- Right side of the welded case of a bench machine; 200 a year, dry indoor use.
- Datum: x from the machine's centre plane, y back from its front face, z up from the bench.
- Outer face at x = 310, from y = 0 to 725; lower edge at z = 25.
- The sloping console lies on top in front: its upper face climbs at 49° from z = 50 at y = 0 to z = 175, and it ends at y = 135. Its front corner has a 30 mm radius in plan.
- The recessed socket strip ends at x = 268.5.
- Behind the console, the deck plate's edge is at x = 281.5, top at z = 175.
- A 16 mm push button sits at x = 295, y = 203, facing up.
- A column stands outside, an 8 mm pad inside. M8 screws pass at y = 626 and 674, z = 55 and 135; 6 mm dowels at (612, 45) and (688, 152); cables through 25 mm at (674, 100).
- Pad and column set the position. The pad spans y = 590 to 723.5 and ends at z = 36; from there the column's load goes through this wall into a sill, 30 mm wide and 8 mm thick, welded inside along the lower edge from y = 40 to 720. The front cross member, which bears the table's bed, is welded to the wall at y = 170.
- The machine weighs 60 kg and takes 8 kg on its table. It stands on four feet, two of them under this sill at x = 293.5, y = 70 and 690.

The wall closes the case, and between pad and sill it alone carries the load. The feet stand 15.75 mm inside the sheet's middle. If the machine rocks on two of them, each takes half of 68 kg, 334 N, and bends the sheet with 5250 N mm over the 130 mm where pad and sill face each other. At 1.5 mm that gives 108 N/mm², or 110 with the direct load, against a yield of at least 140 N/mm² for DC01. It holds without the floor plate's help, but 1 mm sheet could yield. I use 1.5 mm DC01 sheet, laser-cut, folded and rolled, which welds cleanly into the case and is then powder coated.

The top folds inward into a 28 mm border. It stiffens the long edge, carries the button in a 16.3 mm hole and leaves a 0.5 mm seam to the deck plate. The border starts at y = 135.5, another 0.5 mm behind the console.

At the front the sheet is rolled to a 30 mm radius and runs on to x = 268.5, where it meets the socket strip. Its upper edge follows the console's underside, so the seam can be welded and ground.

The column's holes are 9 mm for M8 and 6.6 mm for the 6 mm dowels. They clear on purpose: the pad locates the column, and the wall must not fight it.

The part in FreeCAD (millimetres):

```python
"""Right wall."""

import math
import FreeCAD as App
import Part
from FreeCAD import Vector

CLEARANCE = {3: 3.4, 4: 4.5, 5: 5.5, 6: 6.6, 8: 9}  # ISO 273 medium
SHEET = 1.5
BEND_R = 1.5
UP, RIGHT, FRONT = Vector(0, 0, 1), Vector(1, 0, 0), Vector(0, -1, 0)
BASE_W, BASE_D, BASE_Z, DECK_Z, LIP_Z = 620, 725, 25, 175, 50
SLOPE, CORNER_R, BORDER_W, DECK_Y, SEAM = 49, 30, 28, 135, 0.5
WALL_X, INNER_X, UNDER_DECK = BASE_W / 2, BASE_W / 2 - SHEET, DECK_Z - SHEET
SLOPE_L = (DECK_Z - LIP_Z) / math.sin(math.radians(SLOPE))
KNEE_Y = SLOPE_L * math.cos(math.radians(SLOPE))
SIDE_BUTTON_AT = (295, 203)
SIDE_BUTTON_D = 16
PANEL_PLAY = 0.3
STRIP_X = (58.5, 268.5)
COLUMN_Y = 650
COLUMN_CELL = 24
COLUMN_BOLT_Z = (55, 135)
COLUMN_PINS = [(-38, 45), (38, 152)]
DUCT_Y = COLUMN_Y + COLUMN_CELL
DUCT_Z = 100
DUCT_D = 25


def span(size, middle=0):
    return middle - size / 2, middle + size / 2


def mid(ends):
    return (ends[0] + ends[1]) / 2


def block(x, y, z):
    return Part.makeBox(x[1] - x[0], y[1] - y[0], z[1] - z[0], Vector(x[0], y[0], z[0]))


def polygon(points):
    """A closed wire through the points."""
    return Part.makePolygon([*points, points[0]])


def rounded(shape, middle, radius):
    """The shape with a fillet on the edge that has its middle at the given point."""
    edges = [e for e in shape.Edges if e.CenterOfMass.distanceToPoint(middle) < 0.01]
    return shape.makeFillet(radius, edges)


def wall_hole(d, y, z):
    """A cylinder through the thickness of the side wall."""
    return Part.makeCylinder(d / 2, SHEET, Vector(INNER_X, y, z), RIGHT)


def under_console(y):
    """Height of the console's underside."""
    return LIP_Z + y * math.tan(math.radians(SLOPE)) - SHEET / math.cos(math.radians(SLOPE))


lip_end = STRIP_X[1]

edge = SHEET * math.sin(math.radians(SLOPE))
centre = Vector(WALL_X - CORNER_R, CORNER_R, 0)
knee = KNEE_Y + SHEET * math.tan(math.radians(SLOPE / 2))
fold, start = UNDER_DECK - BEND_R - 1, DECK_Y + SEAM

base = centre + UP * BASE_Z
corner = Part.makeCylinder(CORNER_R, 2 * CORNER_R, base)
corner = corner.cut(Part.makeCylinder(CORNER_R - SHEET, 2 * CORNER_R, base))
corner = corner.common(block((centre.x, WALL_X + 1), (-1, CORNER_R), (BASE_Z, BASE_Z + 2 * CORNER_R)))

sections = []
for angle in range(-10, 101, 10):  # the corner's top edge climbs with the console
    s, c = math.sin(math.radians(angle)), math.cos(math.radians(angle))
    outward = Vector(s, -c, 0)
    near, far = span(6, CORNER_R)
    low = under_console(CORNER_R * (1 - c) + edge * c * c)
    sections.append(polygon([centre + outward * r + UP * z for r, z in [(near, low), (far, low), (far, DECK_Z), (near, DECK_Z)]]))
corner = corner.cut(Part.makeLoft(sections, True, False, False, 8))

lip = block((lip_end, centre.x), (0, SHEET), (BASE_Z, under_console(edge)))

outline = [(CORNER_R, BASE_Z), (BASE_D, BASE_Z), (BASE_D, fold), (start - 2, fold), (start - 2, UNDER_DECK), (knee, UNDER_DECK), (CORNER_R, under_console(CORNER_R))]
flank = Part.Face(polygon([Vector(INNER_X, y, z) for y, z in outline])).extrude(RIGHT * SHEET)
flank = rounded(flank, Vector(INNER_X + SHEET / 2, knee, UNDER_DECK), 2 * BEND_R)

section = [(WALL_X, fold), (WALL_X, DECK_Z), (WALL_X - BORDER_W, DECK_Z), (WALL_X - BORDER_W, UNDER_DECK), (INNER_X, UNDER_DECK), (INNER_X, fold)]
border = Part.Face(polygon([Vector(x, BASE_D, z) for x, z in section])).extrude(FRONT * (BASE_D - start))
border = rounded(border, Vector(INNER_X, mid((start, BASE_D)), UNDER_DECK), BEND_R)
border = rounded(border, Vector(WALL_X, mid((start, BASE_D)), DECK_Z), BEND_R + SHEET)

wall = corner.multiFuse([lip, flank, border]).removeSplitter()

holes = [Part.makeCylinder((SIDE_BUTTON_D + PANEL_PLAY) / 2, SHEET, Vector(*SIDE_BUTTON_AT, UNDER_DECK))]
holes += [wall_hole(CLEARANCE[8], y, z) for y in span(2 * COLUMN_CELL, COLUMN_Y) for z in COLUMN_BOLT_Z]
holes += [wall_hole(CLEARANCE[6], COLUMN_Y + y, z) for y, z in COLUMN_PINS]
holes.append(wall_hole(DUCT_D, DUCT_Y, DUCT_Z))

result = wall.cut(holes)
Part.show(result)
```
